First segment of a powered prosthetic finger, housing its drive. Positions: forward and up from the knuckle axis.

- Knuckle: 3 mm spindle through a fixed base 8 mm wide; bushes 4.5 mm outside, 1.9 long, flanges 0.5.
- Fixed gear there: 4 wide, 7 radius.
- Motor: 10 mm diameter, 12.2 up, from 3.5 behind to 38 forward.
- Drive bracket: 15.5 wide, meets a face 3.5 behind; M1.6 screws 6.15 to each side, 4 up; 1.5 mm dowels above them, 6.3 up.
- Middle joint: 44 forward, 9.7 up; a 5 mm link with 0.5 mm bush flanges on a 3 mm shoulder screw with an M2 end.
- Cord rollers: 2.4 × 3 mm on 1 mm pins, 8.6 and 37.2 forward, 5.05 up. Spring pin: 1.5 mm, 50.2 forward, 13.2 up.
- Carrying load: 1,300 N on the spindle.
- Finger pitch 20 mm; sleeve 1.1 mm, held by an upright rib inside each side, 22 forward, 2.4 wide and 0.7 high.
- 900 a year.

The segment is a thin tube round a motor, with a heavily loaded joint at one end. I mill it from 7075-T6, which is light and yields at about 503 MPa.

The body is 15.5 mm wide and 15 high. A 10.03 mm bore leaves 1.5 mm over the motor and at least 2 mm beside it. With sleeves on, neighbouring fingers clear each other by 2.3 mm.

Two lugs reach down to the spindle, 9.2 mm apart: the base, two flanges and 0.1 mm of play a side. Each eye is 7 mm round with a 4.48 mm press hole, so its wall is 1.26 mm. Counting only the 1.9 mm that the bush fills, 650 / (2 × 1.26 × 1.9) gives about 136 MPa.

The front is a fork with a 6.2 mm slot. The 3 mm pivot hole runs 1 mm into the far cheek before the M2 thread starts, so both cheeks carry the screw's shoulder. The gear's well and the roller windows open to the palm side, with 1.6 mm corners for the cutter.

The part in CadQuery (millimetres):

```python
"""Long finger segment."""

import math
import cadquery as cq

LONG = 44
PIVOT_D = 3
AXLE_D = 1
PRESS = 0.02
RUN = 0.03
BOND = 0.05
M2 = 2
PIVOT_SHOULDER = -4.1
LEAD_IN = 0.3
BUSH_D = 4.5
FLANGE_T = 0.5
END_PLAY = 0.1
MOTOR_D, MOTOR_Z, MOTOR_FACE = 10, 12.2, -3.5
SEGMENT_W, SEGMENT_TOP, SEGMENT_BOTTOM, CROWN_R = 15.5, 18.7, 3.7, 6
JOINT_Z, CHIN_R = 9.7, 6.5
JOINT_R = SEGMENT_TOP - JOINT_Z
LUG_R, GUSSET_X, GUSSET_R = 3.5, 12, 4.2
RUN_OUT_X, RUN_OUT_R = 13.5, 4  # where the palm-side rounding leaves the lugs
CHANNEL_D, CHANNEL_Z = 6.6, 8.1  # way for tendon and leads
BORE_SHORT, REAM_SHORT, PILOT_BORE_D = 3, 4.5, 9.8
CHEEK_W = 8
LUG_GAP = CHEEK_W + 2 * (FLANGE_T + END_PLAY)
WELL_X, WELL_TOP = 6, 8.1  # room for the wheel
LINK_W = 5
FORK_GAP = LINK_W + 2 * (FLANGE_T + END_PLAY)
FORK_DEPTH, MILL_R = 5.4, 1.6
ROLLER_Z = 5.05
ROLLER_X, ROLLER_BACK, WINDOW_W, WINDOW_REACH = 8.6, 6.8, 3.3, 2.6
ANCHOR_AT = (6.2, 3.5)  # spring anchor, from the middle joint
SPOT_Y, ANCHOR_SPOT_Y, AXLE_SPOT_D, DOWEL_SPOT_D = 4.3, 5, 1.5, 2.5
BRACKET_SCREW_Y = 6.15
BRACKET_SCREW_Z = 4
SHEAR_PIN_D = 1.5
SHEAR_PIN_Z = 6.3
SHEAR_PIN_DEPTH = 3.2
M16 = 1.6
M16_CORE = 1.25
M16_TAPPED = 3.6
M16_DRILLED = 4.6
SLEEVE_T = 1.1
SLEEVE_RIB_X = 22
SKIN_GROOVE_W = 2.5
SKIN_GROOVE_DEPTH = 0.7


def polar(radius, angle):
    return radius * math.cos(math.radians(angle)), radius * math.sin(math.radians(angle))


def tan(angle):
    return math.tan(math.radians(angle))


def side(y):
    """Sketched in X and Z; a positive extrusion runs toward -Y."""
    return cq.Workplane("XZ", origin=(0, y, 0))


def end_hole(z, corners):
    """A hole into the motor face from its half section (depth, radius)."""
    return (
        cq.Workplane("XY", origin=(MOTOR_FACE, BRACKET_SCREW_Y, z))
        .polyline(corners)
        .close()
        .revolve(360, (0, 0, 0), (1, 0, 0))
    )


def tapped(z, d, core, thread, drilled):
    """A blind tapped hole, with the drill's point."""
    return end_hole(z, [(0, 0), (0, d / 2), (thread, d / 2), (thread, core / 2), (drilled, core / 2), (drilled + core / 2 * tan(20), 0)])


def blind(z, d, drilled):
    return end_hole(z, [(0, 0), (0, d / 2), (drilled, d / 2), (drilled + d / 2 * tan(20), 0)])


def tube(length):
    """The first segment: straight, then round about the middle joint, with a chin beneath it."""
    meet = math.degrees(math.asin((SEGMENT_BOTTOM + CHIN_R - JOINT_Z) / (JOINT_R - CHIN_R)))
    chin_x = length + polar(JOINT_R - CHIN_R, meet)[0]
    meet_x, meet_z = polar(JOINT_R, meet)
    return (
        side(SEGMENT_W / 2)
        .moveTo(MOTOR_FACE, SEGMENT_BOTTOM)
        .lineTo(chin_x, SEGMENT_BOTTOM)
        .tangentArcPoint((length + meet_x, JOINT_Z + meet_z), relative=False)
        .tangentArcPoint((length, SEGMENT_TOP), relative=False)
        .lineTo(MOTOR_FACE, SEGMENT_TOP)
        .close()
        .extrude(SEGMENT_W)
        .faces("|Y")
        .edges("not <X")
        .fillet(CROWN_R)
    )


def milled(x0, x1, width, z0, z1):
    """A slot along X with the cutter's radius in its corners."""
    return (
        cq.Workplane("XY", origin=((x0 + x1) / 2, 0, z0))
        .rect(x1 - x0, width)
        .extrude(z1 - z0)
        .edges("|Z")
        .fillet(MILL_R)
    )


GUSSET_ANGLE = math.degrees(math.atan2(SEGMENT_BOTTOM, GUSSET_X) + math.asin(LUG_R / math.hypot(GUSSET_X, SEGMENT_BOTTOM)))

length = LONG
rollers = [(ROLLER_X, ROLLER_Z), (length - ROLLER_BACK, ROLLER_Z)]
anchor = (length + ANCHOR_AT[0], JOINT_Z + ANCHOR_AT[1])

face_y, reach = SEGMENT_W / 2, RUN_OUT_R + CROWN_R
crown_u, crown_v = polar(CROWN_R, 135)
run_out = (
    cq.Workplane("XY", origin=(RUN_OUT_X, 0.02, SEGMENT_BOTTOM - RUN_OUT_R - 0.02))
    .moveTo(0, face_y - CROWN_R)
    .lineTo(RUN_OUT_R, face_y - CROWN_R)
    .threePointArc((reach + crown_u, face_y - CROWN_R + crown_v), (reach, face_y))
    .lineTo(reach, face_y + 1)
    .lineTo(0, face_y + 1)
    .close()
    .revolve(360, (0, 0, 0), (0, 1, 0))
)

# Lugs, and the tube on them
gusset_run = GUSSET_R * tan(GUSSET_ANGLE / 2)
gusset_u, gusset_v = polar(gusset_run, GUSSET_ANGLE)
segment = (
    side(face_y)
    .moveTo(MOTOR_FACE, JOINT_Z + 1)
    .lineTo(MOTOR_FACE, 0)
    .tangentArcPoint(polar(LUG_R, GUSSET_ANGLE - 90), relative=False)
    .lineTo(GUSSET_X - gusset_u, SEGMENT_BOTTOM - gusset_v)
    .tangentArcPoint((GUSSET_X + gusset_run, SEGMENT_BOTTOM), relative=False)
    .lineTo(RUN_OUT_X, SEGMENT_BOTTOM)
    .lineTo(RUN_OUT_X, JOINT_Z + 1)
    .close()
    .extrude(SEGMENT_W)
    .cut(run_out)
    .cut(run_out.mirror("XZ"))
    .union(tube(length))
)

# Motor bore and the channel under it
for d, z, end in (
    (MOTOR_D + RUN, MOTOR_Z, length - REAM_SHORT),
    (PILOT_BORE_D, MOTOR_Z, length - BORE_SHORT),
    (CHANNEL_D, CHANNEL_Z, length - BORE_SHORT),
):
    segment = segment.cut(cq.Workplane("YZ", origin=(MOTOR_FACE, 0, z)).circle(d / 2).extrude(end - MOTOR_FACE))

# Slots from the palm side
segment = segment.cut(
    cq.Workplane("XY", origin=((MOTOR_FACE + length) / 2, 0, SEGMENT_BOTTOM))
    .rect(length - MOTOR_FACE, LUG_GAP)
    .extrude(-10)
)
for x0, x1, width in (
    (MOTOR_FACE - 4, WELL_X, LUG_GAP),
    (0, ROLLER_X + WINDOW_REACH, WINDOW_W),
    (length - ROLLER_BACK - WINDOW_REACH, length, WINDOW_W),
):
    segment = segment.cut(milled(x0, x1, width, WELL_TOP - 10, WELL_TOP))
segment = segment.cut(milled(length - FORK_DEPTH, length + JOINT_R + MILL_R, FORK_GAP, 0, SEGMENT_TOP + 1))

sleeve_groove = cq.Workplane("XY").box(SKIN_GROOVE_W, SLEEVE_T, SEGMENT_TOP).translate(
    (SLEEVE_RIB_X, face_y - SKIN_GROOVE_DEPTH + SLEEVE_T / 2, JOINT_Z)
)
segment = segment.cut(sleeve_groove).cut(sleeve_groove.mirror("XZ"))

# Cross holes and their spot faces
for d, centres in (
    (BUSH_D - PRESS, [(0, 0)]),
    (M2, [(length, JOINT_Z)]),
    (SHEAR_PIN_D + BOND, [anchor]),
    (AXLE_D + BOND, rollers),
):
    segment = segment.cut(side(SEGMENT_W).pushPoints(centres).circle(d / 2).extrude(2 * SEGMENT_W))

pivot_hole = (
    cq.Workplane("XY", origin=(length, 0, JOINT_Z))
    .polyline([
        (0, PIVOT_SHOULDER),
        (PIVOT_D / 2, PIVOT_SHOULDER),
        (PIVOT_D / 2, face_y - LEAD_IN),
        (PIVOT_D / 2 + LEAD_IN, face_y),
        (PIVOT_D / 2 + LEAD_IN, face_y + 1),
        (0, face_y + 1),
    ])
    .close()
    .revolve(360, (0, 0, 0), (0, 1, 0))
)
segment = segment.cut(pivot_hole)

for tool in (
    side(ANCHOR_SPOT_Y).pushPoints([anchor]).circle(DOWEL_SPOT_D / 2).extrude(-SEGMENT_W),
    side(SPOT_Y).pushPoints(rollers).circle(AXLE_SPOT_D / 2).extrude(-SEGMENT_W),
    tapped(BRACKET_SCREW_Z, M16, M16_CORE, M16_TAPPED, M16_DRILLED),
    blind(SHEAR_PIN_Z, SHEAR_PIN_D + BOND, SHEAR_PIN_DEPTH),
):
    segment = segment.cut(tool).cut(tool.mirror("XZ"))

result = segment
```
